- Needed: the cover over the loading bay of a plate reader. It keeps room light out while wells are read.
- Datum: centre of the rim plane, y to the rear; mm.
- It rests on a ledge at z 0. A rim 4 high stands on the ledge, outside faces at x ±81.4, y -85.6 and 65.5.
- The reader's taller half begins at x -85.7; its end and front walls lie at x 84.9 and y -90.
- A hood crosses the left edge from y -80 to 65: 17 high as far as y 39, then falling to 3.
- Hinge axis at y 93.6, z 0. Leaves screw to the rear, M3, at x -57.2 ± 8 and 57.8 ± 8, z 12.5.
- A magnet, 6 x 3, lies along x at (-81 to -78, -83, 25.5) for a sensor.
- Opens with at most 2 N at the front, one-handed.
- Wiped with 70% ethanol. 1,500 a year.

A shallow box moulded in PC-ABS answers this: light, opaque and cheap to repeat. Walls are 3 mm with 1° draft.

Its shell has about 150 cm³ of plastic, so it weighs about 1.7 N. With the weight halfway between hinge and grip, opening takes about 0.9 N. That weight also keeps it shut, so there is no latch.

The side walls pass 0.5 mm outside the ledge's rim, the front wall 1.5 mm. At the rear, where the rim stands well forward of the wall, a 1.8 mm rib drops just behind it as a light trap. The left wall is cut to the hood's outline with 0.5 mm to spare above it.

The outside height of 32 leaves room for the magnet's pocket under the top. A curved grip, 65 wide, stands 5 mm out from the front. Thickened pads at the rear take the hinge inserts, and a slide forms their holes.

The part in CadQuery (millimetres):

```python
"""Lid."""

import math
import cadquery as cq

WALL, DRAFT, RIB = 3, 1, 1.8
BASE_Z = 6
LENGTH, DEPTH, FLOOR_Z = 341, 183, BASE_Z + WALL  # the housing at its foot
LEDGE_Z = 91
BAND_Z = 123
SLOPE = math.tan(math.radians(DRAFT))
HALF_L, HALF_W = (size / 2 - (LEDGE_Z - FLOOR_Z) * SLOPE for size in (LENGTH, DEPTH))  # at the ledge
RIM_Y = 65.5
HOOD = [(-80, 90), (-79.5, 108), (39, 108), (RIM_Y - 0.5, 94), (RIM_Y, 90)]
INSERT_D = 4
LID_X0 = -0.7
LID_RIB_Y = 67
MAGNET, MAGNET_D, MAGNET_T = (3, -83, 25.5), 6, 3  # in the lid's front left corner
LID_X = (LID_X0 + HALF_L) / 2
CHANNEL_W, CHANNEL_H, GRIP_W, GRIP_OUT = 100, 2.5, 68, 5.5
HINGE_X = (27, 142)
HINGE_L = 28
LEAF_HOLE_Z = 12.5
LEAF_HOLE_X = (-8, 8)
PAD_T = 1.2
PAD_HOLE = 5


def slab(bounds, z0, z1, taper=0):
    """A rectangle extruded from z0 to z1."""
    x0, x1, y0, y1 = bounds
    return (
        cq.Workplane("XY", origin=((x0 + x1) / 2, (y0 + y1) / 2, z0))
        .rect(x1 - x0, y1 - y0)
        .extrude(z1 - z0, taper=taper)
    )


def lid_hull(inset=0):
    """The lid as a solid, less inset all round; the origin lies in the middle of its rim."""
    x, y, top = HALF_L - LID_X - inset, HALF_W - inset, BAND_Z - LEDGE_Z - inset
    outline = cq.Sketch().rect(2 * x, 2 * y).vertices().fillet(3 - inset / 3)
    body = cq.Workplane("XY").placeSketch(outline).extrude(top, taper=DRAFT).edges(">Z").fillet(1)
    # shallow channel along the top
    wide = (CHANNEL_W + 8 + inset / 2) / 2
    narrow = wide - 2 * CHANNEL_H / math.tan(math.radians(32))
    channel = (
        cq.Workplane("XZ")
        .polyline([
            (-narrow, top - CHANNEL_H),
            (narrow, top - CHANNEL_H),
            (wide, top + CHANNEL_H),
            (-wide, top + CHANNEL_H),
        ])
        .close()
        .extrude(DEPTH, both=True)
    )
    return body.cut(channel)


def hood_gap():
    """Where the lid's left wall lies over the hood."""
    points = [(y + dy, max(z + 0.5 - LEDGE_Z, 0)) for (y, z), dy in zip(HOOD, (-2, -1.5, 0.5, 0.5, 0.5))]
    return (
        cq.Workplane("YZ", origin=(LID_X0 - LID_X - 2, 0, 0))
        .polyline(points)
        .close()
        .extrude(WALL + 3)
    )


def lid_holes():
    """Holes for the inserts."""
    return (
        cq.Workplane("XZ", origin=(-LID_X, HALF_W - LEAF_HOLE_Z * SLOPE + WALL, LEAF_HOLE_Z))
        .pushPoints([(x + dx, 0) for x in HINGE_X for dx in LEAF_HOLE_X])
        .circle(INSERT_D / 2)
        .extrude(WALL + PAD_HOLE)
    )


top = BAND_Z - LEDGE_Z
ribs = slab((-DEPTH, DEPTH, LID_RIB_Y, LID_RIB_Y + RIB), top, 0, taper=DRAFT / 2)  # light trap behind the bay's rim
for x in (-34, 34):
    ribs = ribs.union(slab((x - RIB / 2, x + RIB / 2, LID_RIB_Y + 1, DEPTH), top, 2, taper=DRAFT / 2))

# Thicken the rear wall from the ceiling to under the inserts
pad_y = HALF_W - WALL - PAD_T - (top - LEAF_HOLE_Z) * SLOPE
for x in HINGE_X:
    ribs = ribs.union(
        slab(
            (x - LID_X - HINGE_L / 2, x - LID_X + HINGE_L / 2, pad_y, DEPTH),
            top,
            LEAF_HOLE_Z - 5,
            taper=DRAFT / 2,
        )
    )

x, y, z, r = MAGNET[0] - LID_X, *MAGNET[1:], MAGNET_D / 2  # the magnet's pocket
ribs = (
    ribs.union(slab((-DEPTH, x + MAGNET_T + RIB, -DEPTH, y + r + RIB), top, z - r, taper=DRAFT / 2))
    .cut(slab((x - 0.1, x + MAGNET_T + 0.1, y - r - 0.1, y + r + 0.1), z - r, z + r, taper=DRAFT / 2))
    .intersect(lid_hull(1))
)

# curved grip
grip = (
    cq.Workplane("XY")
    .moveTo(-GRIP_W / 2, 0.5 - HALF_W)
    .threePointArc((0, 0.5 - HALF_W - GRIP_OUT), (GRIP_W / 2, 0.5 - HALF_W))
    .close()
    .extrude(2.5, taper=2 * DRAFT)
)

result = (
    lid_hull()
    .union(grip)
    .cut(lid_hull(WALL))
    .cut(hood_gap())
    .union(ribs)
    .cut(lid_holes())
)
```
